The two forks of a 1,400 kg stacker meet its carriage in one cross member, and that is your part. We build 300 trucks a year, and a truck's life is taken as 200,000 full lifts.

Datum: truck centre line, level of the forks' top face. The forks are 180 mm wide and 60 mm deep, centred at x = ±232, with 14 mm outer radii on their upper corners. They may run right through the member. They are channels of 6 mm sheet, open below, with ribs along their walls. Lowered, they straddle the truck's legs, which fill x = ±172 to ±292 up to -10 mm, so the member must stay open below each fork. Each brings in 6.9 kN, acting 600 mm behind the heel.

In front, two 15 mm roller plates, x = ±283 to ±298, butt against its face from level 0 upward and need it flat. A backrest stands on it 100 mm up. A pallet sensor, M18 x 1, looks rearward through it at x = 0, 37 mm up.

Room: 55 mm from the roller plates back to the pallet, x = ±408, and down to -70 mm.

Each fork brings 6.9 kN x 0.6 m = 4.1 kN m into a short joint, many thousand times. The weld decides this part.

I use 40 mm S355 plate, 724 x 160 mm, flame-cut, with a 181 mm wide notch over each fork. With square edges only fillets could be laid round the fork. So both faces are bevelled by 15 mm, which leaves a 10 mm land for the fork to seat on and room for full welds. Their middles lie 25 mm apart, and the load acts 632.5 mm behind the front one. So the rear weld carries 6.9 kN x 632.5 mm / 25 mm = 175 kN, and the front one 168 kN. On the top edge alone, 181 x 15 mm, the rear weld averages 64 MPa. The fork's 6 mm top gives between its walls, so the load gathers toward the corners. The peak at the toe is higher, and its life must be tested.

Sunk in its bevel, the front weld can be ground flush for the roller plates. The bevels are milled, and two 6.6 mm holes in the upper corners hold the beam down meanwhile. The sensor's hole is tapped right through.

The part in build123d (millimetres):

```python
"""Low beam. Both bevels round each fork are welded full. The front weld is ground flush for the roller plate; the rear one is built up and ground to a hollow heel, its radius the bevel's size"""

from build123d import *

BACK = (0, 1, 0)
SIDES = (1, -1)
LOW = (Align.CENTER, Align.CENTER, Align.MIN)
CLEAR = {3: 3.4, 5: 5.5, 6: 6.6, 8: 9, 10: 11, 12: 13.5}  # clearance holes by thread; a hole at a thread's own size is tapped
FORK_X = 232
FORK_W = 180
FORK_H = 60
FORK_T = 6
FORK_BEND = 8
FORK_TOP = 88
BEAM_T = 40
LOW_BEAM_H = 100
NOTCH_W, NOTCH_R, NOTCH_BEVEL = FORK_W + 1, FORK_BEND + FORK_T, 15
BEAM_HOLDS = [(s * 345, 80) for s in SIDES]
PALLET_EYE_Z = 125


def seat(point, way, x_dir=None):
    """A place at the point whose z runs the given way."""
    return Plane(point, x_dir=x_dir, z_dir=way).location


def circles(diameter, places):
    """Round holes in the open sketch."""
    with Locations(*places):
        Circle(diameter / 2, mode=Mode.SUBTRACT)


def window(x0, x1, y0, y1, radius=0, mode=Mode.ADD):
    """A rectangle in the open sketch, by its edges."""
    with Locations(((x0 + x1) / 2, (y0 + y1) / 2)):
        RectangleRounded(abs(x1 - x0), abs(y1 - y0), radius, mode=mode) if radius else Rectangle(abs(x1 - x0), abs(y1 - y0), mode=mode)


def boss(diameter, start, way, length, mode=Mode.ADD):
    """A round boss on the open part."""
    with Locations(seat(start, way)):
        Cylinder(diameter / 2, length, align=LOW, mode=mode)


def bore(diameter, start, way, depth):
    boss(diameter, start, way, depth, Mode.SUBTRACT)


def low_beam_blank():
    """Each fork passes through a notch"""
    half = FORK_X + FORK_W / 2 + BEAM_T
    with BuildPart() as beam:
        with BuildSketch(Plane.XZ):
            window(-half, half, -FORK_H, LOW_BEAM_H)
            with Locations(*[(s * FORK_X, -FORK_H) for s in SIDES]):
                RectangleRounded(NOTCH_W, 2 * FORK_H, NOTCH_R, mode=Mode.SUBTRACT)
            circles(CLEAR[6], BEAM_HOLDS)
        extrude(amount=BEAM_T / 2, both=True)
        bore(18, (0, -BEAM_T / 2, PALLET_EYE_Z - FORK_TOP), BACK, BEAM_T)
    return beam.part


with BuildPart() as beam:
    add(low_beam_blank())
    rims = beam.faces().filter_by(Axis.Y).edges()
    chamfer(rims.filter_by(lambda edge: abs(abs(edge.center().X) - FORK_X) < NOTCH_W / 2 + 1), NOTCH_BEVEL)

result = beam.part
```
